The two top side tubes of a laser cutter's bed also serve as fume ducts. At the front they must be tied together and shut airtight by one piece, welded on.

Each tube is 200 x 150 mm outside and 180 x 130 mm inside, centred 975 mm from the machine's middle; their ends are flush. Two upright cover ribs, 130 mm wide, are welded to the front of your piece, centred 795 mm left and 1058 mm right of the middle. Their rear faces lie 40 mm ahead of the tube ends. The side covers' inner faces are 1125 mm from the middle. The ribs hold about 30 kg of sheet covers.

A lamp's lead crosses front to rear, 680 mm left of the middle and 7.5 mm below the tubes' axis, in a rubber bush of 10 mm diameter. Build rate is 200 a year.

A flat plate would shut the ducts but leave the ribs almost 40 mm away. A rectangular tube does both: its rear wall closes the ducts and its front wall is the ribs' seat. It is S235, 150 x 40 mm with 3 mm walls, so its depth is just the distance asked for.

The outer corners are rounded at 4.5 mm, which leaves a flat 141 mm high over openings of 130 mm. The weld can run right round the duct.

It is sawn to 2246 mm. That brings it to 1123 mm from the middle, where the right rib ends, and leaves 2 mm to each side cover. Thirty kilograms of covers ask little of it. The only machining is a 10 mm hole through both walls for the lead's bush, drilled in a jig.

CAD program (FreeCAD, mm):

```python
"""Front rail."""

import FreeCAD as App
import Part
from FreeCAD import Vector

RIGHT = Vector(1, 0, 0)
FRONT = Vector(0, -1, 0)
SKIN, PLATE = 2, 3  # covers; brackets and decks
SKIRT = 100
CHORD_X, CHORD_W, CHORD_H, CHORD_Y, BED_TOP = 975, 200, 150, (45, 4315), 655
CHORD_OUT = CHORD_X + CHORD_W / 2
WAIST = (SKIRT + CHORD_H, BED_TOP - CHORD_H)  # between the chords
UPRIGHT = 50
SIDE_X = CHORD_OUT + UPRIGHT  # inside of the side panels
RECESS_STEP = 160
RECESS_WIDE = (528, 585)
LIGHT_X, LIGHT_H = (-710, RECESS_STEP), 25


def rounded_bar(w, h, r, x0, x1):
    """A bar along x, centred in y and z, with its long edges rounded."""
    bar = Part.makeBox(x1 - x0, w, h, Vector(x0, -w / 2, -h / 2))
    long_edges = [e for e in bar.Edges if abs(e.tangentAt(e.FirstParameter).dot(RIGHT)) > 0.9]
    return bar.makeFillet(r, long_edges)


def box_section(w, h, wall, x0, x1):
    """A rectangular tube along x."""
    r = 1.5 * wall
    outer = rounded_bar(w, h, r, x0, x1)
    inner = rounded_bar(w - 2 * wall, h - 2 * wall, r - wall, x0, x1)
    return outer.cut(inner)


FRONT_RAIL_D = CHORD_Y[0] - SKIN - PLATE
LIGHT_LEAD = (LIGHT_X[0] + 30, RECESS_WIDE[1] - LIGHT_H / 2)


def make_front_rail():
    """Ties the top chords together and closes their front ends."""
    tube = box_section(FRONT_RAIL_D, CHORD_H, PLATE, SKIN - SIDE_X, SIDE_X - SKIN)
    lead = Vector(LIGHT_LEAD[0], -FRONT_RAIL_D / 2, LIGHT_LEAD[1] - WAIST[1] - CHORD_H / 2)
    return tube.cut(Part.makeCylinder(10 / 2, FRONT_RAIL_D, lead, -FRONT))


result = make_front_rail()
Part.show(result)
```
